Tape reels stand upright in a row under docked feeders on a cart, and this tray holds them. The datum is the middle of the tray's underside.

- Reels are 178 mm in diameter and 14.4 mm wide. Hold at least 30 side by side, each free to be lifted or rolled out by hand.
- The lowest part of the feeders is 184 mm above the datum. Reels must stay at least 20 mm below that. It is the tape inlet at their front; behind it the feeders are 200 mm up or more.
- The tray fits between two brackets 733.6 mm apart, each with 0.7 mm of play outward. They can also hold it 15 mm lower. They slide front to back with it, so that its middle stands 23 to 201 mm behind the tape inlets. An end piece stands inside each end, with a foot reaching 15 mm in from the tray's end. It is fixed by M4 screws from below at ±358.8 mm along and ±71 mm across.
- A reel must not touch those feet.
- Full load 90 N. The tray must conduct and resist rust indoors.
- We need 1,200 a year.

Standing on a floor at datum level, a reel would come within 6 mm of the feeders, so it has to hang through the tray. One 1.5 mm S235 sheet is slotted flat by laser, folded into a ridged roof with inward lips, and zinc plated.

A reel rests on the two ends of its slot, 148 mm apart and about 19 mm up. It sinks 89 - √(89² - 74²) = 40 mm below them, so its lowest point is about 20 mm under the tray and its top 26 mm below the feeders. The ribs rise at 22 degrees to a crown of 60 mm radius and steady it higher up.

Under docked feeders a reel can't be lifted straight out: it needs 40 mm and has 26. Rolling out over a slot's end, its top rises to 19 + 178 = 197 mm. To the rear that passes 3 mm under the feeders. To the front it would strike the tape inlets by up to 13 mm, so the tray must first be slid into the rear 50 mm of its travel. Its front slot ends are then at least 77 mm behind the inlets and 165 mm below them, so √(77² + 165²) = 182 mm away, and a reel tipping over them reaches only 178 mm. Hung 15 mm lower, the tray lets reels out to the front from anywhere in its travel, but that leaves barely 2 mm.

There are 34 slots, 16 mm wide at 20.8 mm pitch. That gives a reel 0.8 mm a side and leaves ribs 4.8 mm wide. The outer slots end 351.2 mm from the middle, 0.6 mm short of the feet. Slots stop 4.6 mm up the slope from the eaves, outside those folds. The lips carry the four 4.5 mm screw holes.

The model, in CadQuery:

```python
"""Reel rack."""

from math import cos, radians, sin, tan
import cadquery as cq

LENGTH = 800
TUBE = 30
LEG_X = (LENGTH - TUBE) / 2
THIN = 1.5
HANGER_T = 2.5
CLEAR = {3: 3.4, 4: 4.5, 6: 6.6, 8: 9}  # ISO 273 clearance holes
SIDES = (-1, 1)
SADDLE_PLAY = 0.7
SADDLE_MID = (TUBE + HANGER_T) / 2 + SADDLE_PLAY
RACK_L = 2 * (LEG_X - SADDLE_MID) - HANGER_T
RACK_W, RACK_EAVE, RACK_SLOPE, RACK_LIP = 158, 17, 22, 15
CROWN_R, SHOULDER = 60, 4.6  # the ridge is one round bend, and the slots end this far up the slope from the eaves
REELS, REEL_PITCH, REEL_SLOT, REEL_SLOT_R = 34, 20.8, 16, 1.5
RACK_MID = (RACK_W - THIN) / 2
RACK_APEX = RACK_EAVE + RACK_MID * tan(radians(RACK_SLOPE))
SKIN_APEX = RACK_APEX + THIN / 2 / cos(radians(RACK_SLOPE))  # sharp corners of the outer skin
SKIN_EAVE = SKIN_APEX - RACK_W / 2 * tan(radians(RACK_SLOPE))
SILL = (RACK_MID - SHOULDER * cos(radians(RACK_SLOPE)), RACK_EAVE + SHOULDER * sin(radians(RACK_SLOPE)))
CORNER_IN = 8
CORNER_Y = RACK_W / 2 - CORNER_IN
RACK_CORNERS = [(i * (RACK_L / 2 - CORNER_IN), j * CORNER_Y) for i in SIDES for j in SIDES]

# the bent sheet: a solid house, rounded, hollowed from end to end and opened between the lips
rack = (
    cq.Workplane("YZ")
    .polyline([
        (-RACK_W / 2, 0),
        (RACK_W / 2, 0),
        (RACK_W / 2, SKIN_EAVE),
        (0, SKIN_APEX),
        (-RACK_W / 2, SKIN_EAVE),
    ])
    .close()
    .extrude(RACK_L / 2, both=True)
    .edges("|X and (not >Z)")
    .fillet(2 * THIN)
    .edges(">Z")
    .fillet(CROWN_R + THIN)
    .faces("|X")
    .shell(-THIN)
    .cut(cq.Workplane("XY").box(RACK_L + 2, RACK_W - 2 * RACK_LIP, 2 * THIN + 1))
)

# a reel rests on the slot's ends
slope = cq.Plane(
    origin=(0, *SILL),
    xDir=(1, 0, 0),
    normal=(0, sin(radians(RACK_SLOPE)), cos(radians(RACK_SLOPE))),
)
slot = cq.Sketch().rect(REEL_SLOT, RACK_W).vertices().fillet(REEL_SLOT_R)
slots = (
    cq.Workplane(slope)
    .center(0, -RACK_W / 2)
    .rarray(REEL_PITCH, 1, REELS, 1)
    .placeSketch(slot)
    .extrude(RACK_EAVE / 2, both=True)
)
rack = rack.cut(slots).cut(slots.mirror("XZ"))

holes = cq.Workplane("XY").pushPoints(RACK_CORNERS).circle(CLEAR[4] / 2).extrude(THIN, both=True)
rack = rack.cut(holes)

result = rack
```
